- Four of these a gripper, 1,600 a year. Two carry each shaft whose fingers swing under a carton.
- The shaft is 19.92 mm across, level, and its axis is 30 mm from the face of an upright clamp plate. It turns 90° and back at each pick, in half a second each way, day and night, with a film of grease.
- The plate has two M6 threads for each bearing, 20 mm above and below the axis. It ends 33 mm below the axis.
- Along the shaft, its end, the fingers and the actuator leave at least 59 mm. One bearing sits near the free end, 200 mm from the carton's middle. The other sits 110 mm to the far side of the middle, between the last finger, which is welded on, and the actuator, which is pinned on.
- Load: a 20 kg carton at 3 g, 600 N, shared by two bearings.
- Carton dust; a worn bearing is changed on site.

With so slow and short a swing, a plain bearing is enough. I make housing and bearing one piece: a block of phosphor bronze, sawn from bar, drilled, reamed and tumbled. There is no bush to press in. Changing the bearing at the free end means two screws. For the other one the whole claw comes off the plate, by the bearings' four screws and the actuator's two; then the actuator's pin is driven out and the actuator drawn off the shaft.

The block is 20 mm along the shaft, 56 high and 48 deep. The bore is reamed to 20 mm, so the shaft has 0.08 mm of play. The bearing nearer the carton's middle takes the larger share, 600 × 200 / 310 = 387 N. There the pressure is 387 / (20 × 20) = 0.97 MPa, which bronze bears easily.

Both screws pass through the full 48 mm from the front, clear of the bore by 6.7 mm, and their heads are sunk 7 mm so that nothing catches a carton. At 28 mm below the axis the block stays inside the plate's edge.

The model, in CadQuery:

```python
"""Claw bearing. It lies on the clamp plate's face, z = 0; x runs along the shaft and y down the plate."""

import cadquery as cq

CLEAR = {3: 3.4, 4: 4.5, 5: 5.5, 6: 6.6, 8: 9, 10: 11, 12: 13.5, 16: 17.5, 20: 22, 24: 26}
HEAD = {3: 5.5, 4: 7, 5: 8.5, 6: 10, 8: 13, 10: 16, 12: 18, 16: 24, 20: 30, 24: 36}
CLAW_OUT = 30

CLAW_D = 20
BLOCK_SIZE = (20, 56, CLAW_OUT + 18)

result = (
    cq.Workplane("XY")
    .box(*BLOCK_SIZE, centered=(True, True, False))
    .faces(">X")
    .workplane(origin=(0, 0, CLAW_OUT))
    .hole(CLAW_D)
    .faces(">Z")
    .workplane(origin=(0, 0, 0))
    .pushPoints([(0, -20), (0, 20)])
    .cboreHole(CLEAR[6], HEAD[6] + 2, 7)
)
```
